We need the air actuator for the little finger of a therapy glove, 20,000 a year. It lies in a row of soft TPU hoops, 7 mm long and 10.6 mm in bore, with six open gaps of 10 mm at 17 mm pitch. Beyond the last gap is a blind, round-ended socket 9.8 mm deep; before the first, the bore narrows to 7.2 mm within 1.5 mm, where a soft PVC tube of 6 mm outside and 4 mm bore joins it. A strip 10 mm below the axis nearly keeps its length, so each gap opens by 25 degrees about a line 11.4 mm below the axis. At 100 kPa the finger needs 0.1 N m at full curl, after losses. Suction of 60 kPa reopens it, and a relief valve limits pressure to 130 kPa. Expect 330,000 cycles.

Curling by 25 degrees draws each gap out by 0.436 × 11.4 = 5 mm on the axis, so the wall must unfold rather than stretch. I blow the whole actuator in one piece from plasticised PVC. It takes solvent cement, so the necks can be bonded into the hoops, which keep them round under suction.

Each gap holds four folds, 17 mm over the crests and 9.3 mm long in all. They clear the strip by 1.5 mm. Eight flanks, each 3.25 mm high, store 26 mm of wall; the outermost side needs about 18 mm.

With a mean inside diameter of 13 mm the air pushes with 13.3 N, or 0.15 N m. The 0.4 mm fold wall is thin so that the folds take little of that; about 0.11 N m should remain.

The 10.5 mm necks have a 0.5 mm wall and carry 0.13 × 10 / (2 × 0.5) = 1.3 MPa at relief. A 5 mm spout, 7 mm long, stretches the tube for a cemented joint.

A group of folds takes far more PVC than the same length of neck: 26 × 0.4 × 13.4 against 9.3 × 0.5 × 10, or three times as much. The parison must be programmed that much heavier at each group; an even one would leave the folds only about 0.13 mm thick.

The crests have only 0.3 mm radius, less than the wall, which leaves a notch inside. Their fatigue life must be tested.

The part in CadQuery (millimetres):

```python
"""Little bellows. y runs along its axis toward the fingertip, from the middle of the first gap."""

import math
from itertools import accumulate
import cadquery as cq

GROUPS = {"Thumb": 5, "Little": 6, "Long": 7}  # groups of folds in each size of actuator; the strip bends under each group
PITCH, GAP = 17, 10  # of the hoops, and between two of them
FOLDS, FOLD_PITCH, GROUP_L = 4, 2.2, 9.3
CREST_D, CREST_R, NECK_D, ROOT_R = 17, 0.3, 10.5, 0.2
FOLD_WALL, NECK_WALL, WALL_RAMP = 0.4, 0.5, 0.3
TIP_NECK_L = 4.5
INLET_NECK_L = {"Thumb": 0.5, "Little": 0.5, "Long": 5.5}
SHOULDER_L, SPOUT_D, SPOUT_L = 1.5, 5, 7  # the soft tube is stretched over the spout and fixed with solvent cement


def flexure(k):
    """How far along the axis the middle of gap k lies, where the strip bends. Hoop k stands half a pitch further on."""
    return (k - 1) * PITCH


def tip_mouth(size):
    return flexure(GROUPS[size]) + GAP / 2


def spout_root(size):
    """Where the soft tube meets the bellows' shoulder, before the first gap."""
    return -GAP / 2 - INLET_NECK_L[size] - SHOULDER_L


def on_circle(x, y, radius, angle):
    return x + radius * math.cos(math.radians(angle)), y + radius * math.sin(math.radians(angle))


def bellows_section(size, neck_wall=0, fold_wall=0):
    """Half of the bellows as a solid, the walls' thickness under its skin: spout, shoulder, sharp folds between necks, and closed tip."""
    crest, root, neck, spout = CREST_D / 2 - CREST_R, NECK_D / 2 + ROOT_R, NECK_D / 2 - neck_wall, SPOUT_D / 2 - neck_wall
    crest_r, root_r = CREST_R - fold_wall, ROOT_R + fold_wall
    end_flank = (GROUP_L - (FOLDS - 1) * FOLD_PITCH) / 2
    runs = [end_flank, *[FOLD_PITCH / 2] * (2 * FOLDS - 2), end_flank]
    flanks = [90, *(math.degrees(math.acos((crest_r + root_r) / math.hypot(crest - root, run)) - math.atan2(crest - root, run)) for run in runs), 90]
    mouth, shoulder, dome = spout_root(size) - SPOUT_L, spout_root(size) + neck_wall / 2, tip_mouth(size) + TIP_NECK_L
    section = (
        cq.Workplane("XY")
        .moveTo(0, mouth)
        .lineTo(spout, mouth)
        .lineTo(spout, shoulder)
        .lineTo(neck, shoulder + SHOULDER_L)
    )
    for start in (flexure(k + 1) - GROUP_L / 2 for k in range(GROUPS[size])):
        if neck_wall:
            section = section.lineTo(neck, start - WALL_RAMP)
        for k, y in enumerate(accumulate(runs, initial=start)):
            turn = 180 - flanks[k] - flanks[k + 1]
            if k % 2 and crest_r < 0:
                section = section.lineTo(crest + crest_r / math.cos(math.radians(turn / 2)), y)
                continue
            x, radius, angle, sweep = (crest, crest_r, flanks[k] - 90, turn) if k % 2 else (root, root_r, 270 - flanks[k], -turn)
            section = section.lineTo(*on_circle(x, y, radius, angle)).threePointArc(
                on_circle(x, y, radius, angle + sweep / 2), on_circle(x, y, radius, angle + sweep)
            )
        if neck_wall:
            section = section.lineTo(neck, y + WALL_RAMP)
    return (
        section.lineTo(neck, dome)
        .threePointArc(on_circle(0, dome, neck, 45), (0, dome + neck))
        .close()
    )


size = "Little"

skin = bellows_section(size).revolve(360, (0, 0, 0), (0, 1, 0))
bore = bellows_section(size, NECK_WALL, FOLD_WALL).revolve(360, (0, 0, 0), (0, 1, 0))

result = skin.cut(bore)
```
